Users note where a cell lies on the slide and come back to it later, so the sideways scale on the stage has to be read to 0.1 mm. The scale has 1 mm marks on top of a sliding carriage, along its rear edge. Your part is the fixed index beside it.

Take the carriage's top face as height 0 and its rear edge as depth 0. The part mounts on the back of a block whose rear face is 0.3 mm behind that edge. The block is 16 mm wide and spans heights -25.7 to -16.7. It has two M2.5 threads, 11 mm apart about its centre, at height -21.2, each 5 mm deep.

The space behind is free to 15 mm from the carriage's rear edge; beyond that, a focus knob comes close when the stage is lowered. There is no load beyond a stray hand or an ethanol wipe. We need 4,000 a year.

To read tenths by eye, the index carries 11 lines at 0.9 mm against the carriage's 1 mm marks. The line that meets a mark gives the tenth.

Both scales must lie in one plane, or the reading shifts with the viewing angle. The part is therefore an upright bar that starts at the block's lower edge and ends level with the carriage, 25.7 mm tall. Its front face lies on the block's rear face, so only 0.3 mm separates the scales. The lines run right up to that edge, and the end and middle ones are longer.

The width of 16 mm matches the block and leaves room around the 9 mm scale. At 6 mm thick it is stiff against a knock, and M2.5 x 10 screws still get 4 mm of thread.

It is milled from 6061 bar, with two plain 2.7 mm holes, then anodised black and only then engraved, so that the lines show as bright metal.

CAD program (FreeCAD, mm):

```python
"""Cross vernier. X points to the front and Z up; the carriage's rear edge is at x = -85 and its top face at z = 0.2."""

import FreeCAD as App
import Part
from FreeCAD import Vector

AFT = Vector(-1, 0, 0)
SIDES = (1, -1)
TICK = 0.15  # depth of the engraved lines

STAGE_REAR = -85
STAGE_LOW = -16.5
PLATE_LOW = -21
CARRIAGE_TOP = 0.2  # the carriage's top face, height 0 in the brief
DRIVE_BLOCK = (STAGE_REAR - 0.3, -42, 56.5, 72.5, -25.5, STAGE_LOW)
INDEX_Y = sum(DRIVE_BLOCK[2:4]) / 2
INDEX_SCALE = [
    (
        Vector(STAGE_REAR - (4 if k % 5 == 0 else 3), INDEX_Y + 0.9 * k, CARRIAGE_TOP),
        Vector(STAGE_REAR + 1, INDEX_Y + 0.9 * k, CARRIAGE_TOP),
    )
    for k in range(-5, 6)
]
INDEX_HOLES = [Vector(DRIVE_BLOCK[0], INDEX_Y + s * 5.5, PLATE_LOW) for s in SIDES]


def block(x0, x1, y0, y1, z0, z1):
    return Part.makeBox(x1 - x0, y1 - y0, z1 - z0, Vector(x0, y0, z0))


def drill(solid, places, d, depth, along):
    """Cuts a hole at each place, starting 1 mm outside the face."""
    return solid.cut([Part.makeCylinder(d / 2, depth + 1, at - along, along) for at in places])


def engrave(solid, lines):
    """Cuts a V groove along each line."""
    grooves = []
    for a, b in lines:
        corners = [
            a + Vector(0, 0, -TICK),
            a + Vector(0, 2 * TICK, TICK),
            a + Vector(0, -2 * TICK, TICK),
        ]
        vee = Part.Face(Part.makePolygon(corners + corners[:1]))
        grooves.append(vee.extrude(b - a))
    return solid.cut(grooves)


vernier = block(DRIVE_BLOCK[0] - 6, DRIVE_BLOCK[0], *DRIVE_BLOCK[2:5], CARRIAGE_TOP)
vernier = drill(vernier, INDEX_HOLES, 2.7, 7, AFT)
vernier = engrave(vernier, INDEX_SCALE)

result = vernier.removeSplitter()
Part.show(result)
```
